Under each rear rotor of a spraying drone hangs a spinning-disc nozzle, and its disc motor needs a housing that also gets rid of about 20 W. At the top the housing is held by an M4 cross pin and in a rubber sleeve of 44 mm bore, which should grip it lightly and ends 10 mm below the pin. The spray head's shoulder lies 147 mm below that pin; its 40.5 mm spigot goes up inside, with a 2.2 mm tapping screw from each side, parallel to the pin, 7 mm above the shoulder. A ribbed cooler, 40.8 mm across and already fixed on the motor, ends 60 mm above the shoulder and must touch the inside through thermal paste, and a hose and a lead run down past it. Rotor wash blows over the outside, along with spray and chemicals. The order is for 4,000 a year.

Heat decides the material. A plastic housing would keep the 20 W inside; an aluminium one spreads it over its skin. Below the rubber that is π × 45 × 137 mm, or 0.019 m², so at some 50 W/m²K in the rotor's wash it would run about 21 K above the air, which is to be tested.

The shape is then a plain tube. Its 41 mm bore leaves 0.1 mm round the cooler for the paste and 0.25 mm round the head's spigot. With a 2 mm wall the outside is 45 mm, which stretches the rubber sleeve by 1 mm.

It is cut to 155 mm, so that the cross pin's 4.5 mm holes lie 8 mm below the upper end. Two 2.5 mm holes near the lower end take the head's screws. Stock 6061 tube needs sawing, drilling and one cut on the lathe, and anodising protects it from the spray. The cut opens the lowest 62 mm of the bore to between 41.0 and 41.1 mm where it is narrower, because a wall 0.1 mm too thick, which stock tube may well have, would leave the cooler no room. A wall 0.1 mm too thin may stay: the paste is then 0.2 mm thick, which at 1 W/mK over the cooler's 0.005 m² costs 20 × 0.0002 / (1 × 0.005), or 0.8 K.

CAD program (build123d, mm):

```python
"""Nozzle body. z points up along its axis, from a zero 54 mm above the cross pin; the pin lies along y."""

import math
from collections import namedtuple
from build123d import *

NOZZLE_D, NOZZLE_T, NOZZLE_Z = 45, 2, (-46, -201)
NOZZLE_BOLT_Z = -54
HEAD_SCREW_Z = 7
PITCH = {2.5: 0.45, 3: 0.5, 4: 0.7, 5: 0.8, 6: 1.0, 8: 1.25}
CLEAR = {2.5: 2.9, 3: 3.4, 4: 4.5, 5: 5.5, 6: 6.6}
SIDES = (1, -1)
Bore = namedtuple("Bore", "at along d depth tap ream blind lead", defaults=(False, False, False, 0))  # tap: True, or a fine pitch; lead: its chamfer


def tan(a):
    return math.tan(math.radians(a))


def facing(point, axis):
    return Plane(origin=point, z_dir=axis).location


def outline(points, radius=0):
    """A polygon; a third number on a point rounds that corner."""
    clockwise = sum(a[0] * b[1] - a[1] * b[0] for a, b in zip(points, [*points[1:], points[0]])) < 0
    with BuildSketch() as sketch:
        Polygon(*[p[:2] for p in (points[::-1] if clockwise else points)], align=None)
        for p in points:
            if r := (p[2] if len(p) > 2 else radius):
                fillet(sketch.vertices().sort_by_distance((p[0], p[1], 0))[0], r)
    return sketch.sketch


def turn(profile, mode=Mode.ADD, at=Location()):
    """Revolves (radius, height) corners about z."""
    with BuildPart() as body:
        revolve(Plane.XZ * outline(profile), Axis.Z)
    add(at * body.part, mode=mode)


def rectangle(x, y):
    return [(x[0], y[0]), (x[1], y[0]), (x[1], y[1]), (x[0], y[1])]


def pitch_of(hole):
    return PITCH[hole.d] if hole.tap is True else hole.tap


def drill_depth(hole):
    """A blind tapped hole is drilled three pitches deeper than its thread."""
    return hole.depth + 3 * pitch_of(hole) * hole.blind


def drill(holes):
    cuts = []
    for hole in holes:
        r, core, depth = hole.d / 2, (hole.d - pitch_of(hole)) / 2, drill_depth(hole)
        mouth = [(r + hole.lead, 0), (r, hole.lead)] if hole.lead else [(r, 0)]
        end = [(core, hole.depth), (core, depth), (0, depth + core / tan(59))] if hole.blind else [(0, hole.depth)]
        with BuildPart() as cut:
            turn([(0, 0), *mouth, (r, hole.depth), *end], at=facing(hole.at, hole.along))
        cuts.append(cut.part)
    if cuts:
        add(cuts, mode=Mode.SUBTRACT)


NOZZLE_HOLES = [Bore((0, s * NOZZLE_D / 2, z), (0, -s, 0), d, NOZZLE_T + 1) for z, d in ((NOZZLE_BOLT_Z, CLEAR[4]), (NOZZLE_Z[1] + HEAD_SCREW_Z, 2.5)) for s in SIDES]

with BuildPart() as body:
    turn(rectangle((NOZZLE_D / 2 - NOZZLE_T, NOZZLE_D / 2), NOZZLE_Z))
    drill(NOZZLE_HOLES)

result = body.part
```
